A long hydraulic cylinder hangs upright in front of a portal's crossbeam and presses downward. This plate takes its reaction into the portal.

- Datum: the cylinder's axis, 200 mm in front of the beam's front face.
- The beam is a mild steel box tube; its underside is level with the plate's top.
- Two box tubes, each 60 mm wide, run 300 mm forward from the beam on the same level. Their centres lie 145 mm either side of the axis.
- The cylinder's barrel, 114 mm in diameter, passes up through the plate. Its flange, 192 mm across and 25 mm thick, bears from below and has eight clearance holes for M12 on a 160 mm circle, the first at 22.5°.
- Thrust: 47 kN upward. When the press is raised, its weight of about 5 kN hangs from the flange.

The flange bears from below, so the thrust goes straight into the plate and the bolts only carry the hanging weight. Between the two tubes the plate works as a short beam: each half of the flange's bearing ring, 115 to 192 mm across, centres about 50 mm from the axis, so half the thrust, 23.5 kN, at 145 − 50 = 95 mm makes 2.2 kN m.

With 25 mm thickness and 275 mm left beside the bore, that is about 78 MPa, comfortable for S235. The same thickness gives the M12 bolts a full 25 mm of thread, so the eight holes are tapped and no nuts are needed between the tubes.

The plate is 370 mm wide, which leaves a 10 mm ledge outside each tube for its weld. It is 390 mm deep: 310 mm in front of the beam and 80 mm beneath it, where it is welded too. A 115 mm bore clears the barrel by 0.5 mm all round. It is laser-cut flat, then tapped.

The model, in CadQuery:

```python
"""Bracket plate."""

import math

import cadquery as cq


def ring(diameter, count, start=45):
    angles = [math.radians(start + k * 360 / count) for k in range(count)]
    return [(diameter / 2 * math.cos(a), diameter / 2 * math.sin(a)) for a in angles]


FEED_Y = -200
BRACKET_PLATE = (370, 390, 25)
BRACKET_FRONT = -310
PRESS_CYLINDER = (114, 100, 56, 1985, 90, 90, 1760)
PRESS_FLANGE_BOLTS = ring(160, 8, 22.5)


result = (
    cq.Workplane("XY")
    .center(0, BRACKET_FRONT - FEED_Y + BRACKET_PLATE[1] / 2)
    .box(*BRACKET_PLATE, centered=(True, True, False))
    .faces(">Z")
    .workplane(origin=(0, 0, BRACKET_PLATE[2]))
    .hole(PRESS_CYLINDER[0] + 1)
    .faces(">Z")
    .workplane(origin=(0, 0, BRACKET_PLATE[2]))
    .pushPoints(PRESS_FLANGE_BOLTS)
    .hole(12)
)
```
